Inside a robot's yaw joint, the tool's angle has to be brought from the tool flange to an encoder behind the motor. Design the tube that does it, 300 a year. Distances run back from the gear's output face. The flange's seat, Ø15.05 mm and 9.5 deep with a 0.5 chamfer at its mouth, lies in front of that face; the tube is bonded there and must stand square while the bond cures. Behind, a gear bore of Ø21 ends at 50.5, and a rotor shaft with a Ø17 bore runs on to 112.5, spinning at up to 4,800 rpm. The encoder ring, bore 15.05 and 7.5 wide, must sit with its front at 114.5, followed directly by a 15 × 21 × 4 ball bearing. A circuit board lies at 129.5. The tube carries only the ring's inertia, in a sealed, lightly greased space. Keep a 12 mm bore.

The rotor's Ø17 bore allows a body of Ø16 at most with a fair gap, 0.5 mm a side. On a Ø15 seat that leaves a shoulder only 0.5 wide, and the chamfer at the flange's seat takes all of it, so a 136 mm tube would have nothing to stand square on. The gear's bore is wider, so there I keep a Ø20 collar. It bears on the flange with a 2 mm wide ring, outside that chamfer, runs back 40 mm and tapers to Ø16 by 42, well before the rotor.

The blank is drawn 304 tube, turned down behind the collar; it needs no coating. Both seats are ground to Ø15.01 in one setting, so that the encoder ring runs true to the flange.

The front seat is 9 long and stops short of its socket's floor. The rear one starts at 114.5 with a small shoulder for the ring, and is 12.5 long: ring, bearing and 1 mm over. That ends it 2.5 mm before the board.

The part in build123d (millimetres):

```python
"""Wire tube 20. z = 0 is the seat of the gear's own flange; the gear's output face, from which the brief measures, lies at z = 19, and back is -z."""

import math
from dataclasses import dataclass
from build123d import *

FIT = 0.05  # comes off a spigot in a turned seat
PILOT_PLAY = 0.1  # comes off a spigot in a large or milled seat
TUBE_EDGE = 0.3  # chamfer on the wire tubes
K5 = 0.01  # added to a ground bearing seat


@dataclass(frozen=True)
class Tail:
    """What lies behind a joint's gear: motor, rear bearing, brake, encoders, board carrier, board and cover seat"""

    name: str
    screw: int
    stator: float
    air_gap: float  # the stator's bore
    drum: float  # the rotor's bore
    winding: float  # overhang of the end windings
    collar: float  # from the gear's input end to the stack
    case: float  # motor case, outside
    case_bore: float  # round the rear windings
    case_flange: float
    journal: float  # rear bearing, bore
    race: float  # rear bearing, outside
    shaft_bore: float
    flats: float  # across the flats that drive the brake
    tube: float  # wire tube, at its two seats
    tube_body: float
    tube_collar: float  # its shoulder on the output flange
    tube_bore: float
    tube_race: float  # its bearing, outside
    brake: float
    brake_length: float
    brake_pcd: float
    brake_screw: float  # length
    ring: float  # encoder rings
    post_pcd: float
    carrier_bore: float
    carrier_screw: float  # length
    channel: float  # between the carrier's four lands
    pad: tuple  # gap pad under the power stage: length, width, from the axis
    top_post: float  # board to cable plate
    board: float
    wire: float  # harness wires
    phase: float  # motor wires
    notch: float  # their way out of the motor case
    terminal: tuple  # the 48 V screw terminals: from the axis, and to each side
    bus_plug: float  # from these to the two plugs of the control cable
    phase_terminal: tuple  # the motor's screw terminals: pitch, and from the axis
    lug: float  # the wires lie so far above the board
    lead_plug: float  # from the axis to the plugs of brake, thermistor and encoders
    way: float  # from the axis to the cable way round the board
    wall: float  # of the cast housing
    bulkhead: float
    taper: float  # length of the housing's cone
    rebate: float  # under the cover's lip
    rim: float
    boss: float
    boss_in: float  # cover screws from the outside
    cover: float  # height
    cover_floor: float  # under the cover's screw heads
    disc: float  # output flange
    hub: float  # its thickness round the wire tube
    skirt: float
    seal: float  # width
    socket: float  # how deep the output flange enters the next link
    socket_wall: float
    lock_at: float  # radial screws from that link's face
    lock_screw: int
    lock_length: float
    shear: tuple  # radial coiled spring pins between those screws: diameter, length
    pin: tuple  # the dowels that clock gear, motor case and output: diameter, length

    kind = property(lambda t: t.name.capitalize())
    play = property(lambda t: PILOT_PLAY if t is LARGE else FIT)  # of the rear flange's spigots
    carrier_room = property(lambda t: t.brake_length + 2 * (RING_WIDTH + 2))
    carrier = property(lambda t: t.carrier_room + CARRIER_FLOOR + LAND)
    rear_bearing = property(lambda t: (t.journal, t.race, BEARING_WIDTH))
    tube_bearing = property(lambda t: (t.tube, t.tube_race, TUBE_BEARING))


LARGE = Tail("large", 4, stator=115, air_gap=87, drum=72, winding=6.5, collar=8, case=132, case_bore=110, case_flange=6,
             journal=40, race=52, shaft_bore=34, flats=37.5, tube=30, tube_body=32, tube_collar=32, tube_bore=26, tube_race=37,
             brake=104, brake_length=22, brake_pcd=94, brake_screw=30, ring=60, post_pcd=121, carrier_bore=113, carrier_screw=45, channel=73, pad=(70, 26, 34),
             top_post=18, board=140, wire=5, phase=5, notch=20, terminal=(42, 7.5), bus_plug=14, phase_terminal=(24, 52), lug=12, lead_plug=55, way=81,
             wall=6, bulkhead=16, taper=44, rebate=3, rim=9, boss=14, boss_in=12, cover=33, cover_floor=8,
             disc=9, hub=9, skirt=8, seal=6, socket=22, socket_wall=12, lock_at=12, lock_screw=6, lock_length=25, shear=(8, 24), pin=(6, 20))
SMALL = Tail("small", 3, stator=64, air_gap=46, drum=36, winding=4.5, collar=6, case=78, case_bore=60, case_flange=4,
             journal=20, race=32, shaft_bore=17, flats=18.7, tube=15, tube_body=16, tube_collar=20, tube_bore=12, tube_race=21,
             brake=58, brake_length=16, brake_pcd=50, brake_screw=25, ring=34, post_pcd=69, carrier_bore=62, carrier_screw=40, channel=40, pad=(38, 14, 18),
             top_post=12, board=84, wire=3.3, phase=2.4, notch=10, terminal=(24, 5.5), bus_plug=10, phase_terminal=(12.8, 31.5), lug=9, lead_plug=31, way=47,
             wall=5, bulkhead=9, taper=26, rebate=2, rim=7, boss=10, boss_in=9, cover=25, cover_floor=6,
             disc=5, hub=11, skirt=6, seal=4, socket=14, socket_wall=7, lock_at=7, lock_screw=4, lock_length=12, shear=(4, 12), pin=(3, 12))
BEARING_WIDTH = 7
TUBE_BEARING = 4
REAR_PLATE = 8
RING_WIDTH = 6
CARRIER_FLOOR = 5
LAND = 3
TUBE_COLLAR = 40


@dataclass(frozen=True)
class Gear:
    """A hollow reducer with its output bearing, and the barrel round it. z = 0 is its flange's seat, +z the output"""

    size: int
    tail: Tail
    ratio: int
    flange: float
    flange_thick: float
    pcd: float
    count: int
    screw: int
    screw_length: float
    body: float  # in front of the flange
    spigot: float  # behind it
    depth: float
    out: float  # output face, level with the housing's mouth
    input_end: float
    bore: float
    shaft: float
    out_d: float
    out_pcd: float
    out_count: int
    out_screw: int
    out_length: float
    in_d: float
    in_pcd: float
    in_length: float  # rotor shaft screws
    stack: float  # the motor's laminations
    pilot: float  # motor case in the housing
    runner: float  # output flange, where the seal runs
    radius: float  # barrel
    mouth: float  # barrel's radius at its mouth
    brake: str
    in_sink: float = 0  # counterbores for the rotor shaft screws
    shares: int = 0  # the size whose motor and seal it takes

    motor = property(lambda g: g.shares or g.size)
    seat = property(lambda g: -g.tail.case_flange)
    stack_top = property(lambda g: g.input_end - g.tail.collar)
    stack_end = property(lambda g: g.stack_top - g.stack)
    drum_end = property(lambda g: g.stack_end - 1)
    screw_seat = property(lambda g: g.drum_end + g.in_sink)
    case_end = property(lambda g: g.stack_end - g.tail.winding - 6.5)
    plate_back = property(lambda g: g.case_end - REAR_PLATE)
    brake_back = property(lambda g: g.plate_back - g.tail.brake_length)
    shaft_end = property(lambda g: g.brake_back - 1 - RING_WIDTH)
    ring_at = property(lambda g: g.shaft_end - 2)
    board_at = property(lambda g: g.plate_back - g.tail.carrier)
    tube_top = property(lambda g: g.out + g.tail.hub - 2)
    tube_end = property(lambda g: g.board_at + LAND - 0.5)
    tube_length = property(lambda g: g.tube_top - g.tube_end)
    flange_pin = property(lambda g: polar(g.pcd / 2, [180 / g.count]))
    out_pin = property(lambda g: polar(g.out_pcd / 2, [180 / g.out_count]))
    lip_bore = property(lambda g: g.flange + 1)
    seal_bore = property(lambda g: g.flange + 3)


G20 = Gear(20, SMALL, 160, flange=95, flange_thick=8, pcd=84, count=12, screw=3, screw_length=20, body=74, spigot=74, depth=25.5, out=19, input_end=-31.5, bore=21, shaft=26,
           out_d=62, out_pcd=46, out_count=8, out_screw=4, out_length=10, in_d=34, in_pcd=27.5, in_length=25, stack=14, pilot=78, runner=88, radius=58, mouth=52.5, brake="Small")


def polar(radius, angles):
    return [(radius * math.cos(math.radians(a)), radius * math.sin(math.radians(a))) for a in angles]


def outline(points, plane=Plane.XZ):
    """A closed sketch through (u, v) or (u, v, corner radius)."""
    with BuildSketch() as flat:
        with BuildLine():
            Polyline(*[p[:2] for p in points], close=True)
        make_face()
        for u, v, radius in (p for p in points if len(p) > 2):
            fillet(flat.vertices().sort_by_distance((u, v, 0))[0], radius)
    return plane * flat.sketch


def wire_tube_section(g, grinding=0):
    """Its front shoulder stands it square on the output flange while the bond cures; the rear one bears on the output encoder's ring."""
    t = g.tail
    seat, rim, body, bore = (t.tube + K5) / 2 + grinding, t.tube_collar / 2, t.tube_body / 2, t.tube_bore / 2
    front, rear = [(seat - TUBE_EDGE, g.tube_top), (seat, g.tube_top - TUBE_EDGE), (seat, g.out)], [(seat, g.ring_at), (seat, g.tube_end + TUBE_EDGE), (seat - TUBE_EDGE, g.tube_end)]
    collar = [(rim, g.out - TUBE_COLLAR), (body, g.out - TUBE_COLLAR - rim + body)] if rim > body else []
    return [(bore, g.tube_top - TUBE_EDGE), (bore + TUBE_EDGE, g.tube_top), *front, (rim, g.out), *collar, (body, g.ring_at), *rear, (bore + TUBE_EDGE, g.tube_end), (bore, g.tube_end + TUBE_EDGE)]


g = G20

with BuildPart() as tube:
    revolve(outline(wire_tube_section(g)))

result = tube.part
```
